- Meets a fixed rubber-like buffer when a gantry carriage reaches the end of its travel.
- Datum: middle of the carriage plate's edge, which is 25 thick and has an M10 thread for a stud.
- The stud stands 15 out of the edge, within 0.5 of the buffer's axis.
- At the end of travel the buffer's face is 140 from the edge. It is 40 across and must be met over its whole face.
- Room: a gear rack runs below and to one side, its top 33 under the axis.
- Load: 3.6 kN along the axis, if the drive pushes at its peak.
- It travels with the carriage, so mass counts. Dry hall.
- 80 a year.

This is a spacer with a face, so a length of bar is enough. Hexagon bar 41 across flats covers the 40 mm buffer, and its flats take a spanner to tighten it on the stud. Round bar would need flats milled.

Across corners it is 47, so even a corner pointing down stays 9 above the rack. The length is the 140 asked, sawn at both ends.

Aluminium 6061-T6 makes it 0.55 kg; steel would be about 1.6 kg. Strength allows it: the plate's edge bears only a strip 25 wide across the striker's end, about 920 mm² around the thread, and 3.6 kN on that is 3.9 MPa.

One end has a blind M10 thread, 18 deep. That takes the stud's 15 with 3 to spare, so the striker seats on the plate's edge and not on the stud's end.

CAD program (build123d, mm):

```python
"""Y striker."""

from collections import namedtuple
from build123d import *

STRIKER_FLATS = 41
Y_STRIKER = 140
STRIKER_STUD = 30
PITCH = {3: 0.5, 4: 0.7, 5: 0.8, 6: 1, 8: 1.25, 10: 1.5, 12: 1.75, 16: 2, 18: 1}
CLEARANCE = {3: 3.4, 4: 4.5, 5: 5.5, 6: 6.6, 8: 9, 10: 11, 12: 13.5, 16: 17.5}
COUNTERBORE = {3: 6, 5: 10, 6: 11, 8: 14, 10: 18}
DOWN = (0, 0, -1)
Row = namedtuple("Row", "kind size depth out at sink blind", defaults=(0, False))


def stud_holes(out, places):
    return Row("tap", 10, STRIKER_STUD / 2 + 3, out, places, blind=True)


STRIKER_ROWS = {"stud": stud_holes(DOWN, [(0, 0, 0)])}


def hole_diameter(row):
    return CLEARANCE[row.size] if row.kind == "pass" else row.size


def core_depth(row):
    """A blind thread is drilled 2.5 pitches deeper than it is tapped."""
    return row.depth + 2.5 * PITCH[row.size]


def facing(origin, out, along=None):
    return Location(Plane(origin, x_dir=along, z_dir=out))


def drill(rows):
    """Cuts a table of holes into the piece that is being built."""
    for row in rows.values():
        if not row.at:
            continue
        with Locations(*[facing(p, row.out) for p in row.at]):
            if row.sink:
                CounterBoreHole(hole_diameter(row) / 2, COUNTERBORE[row.size] / 2, row.sink, row.depth)
            else:
                Hole(hole_diameter(row) / 2, row.depth)
            if row.blind and row.kind == "tap":
                Hole((row.size - PITCH[row.size]) / 2, core_depth(row))


def hexagon(z, flats):
    with BuildSketch(Plane.XY.offset(z)) as outline:
        RegularPolygon(flats / 2, 6, major_radius=False)
    return outline.sketch


length = Y_STRIKER

with BuildPart() as bar:
    extrude(hexagon(0, STRIKER_FLATS), length)
    drill(STRIKER_ROWS)

result = bar.part
```
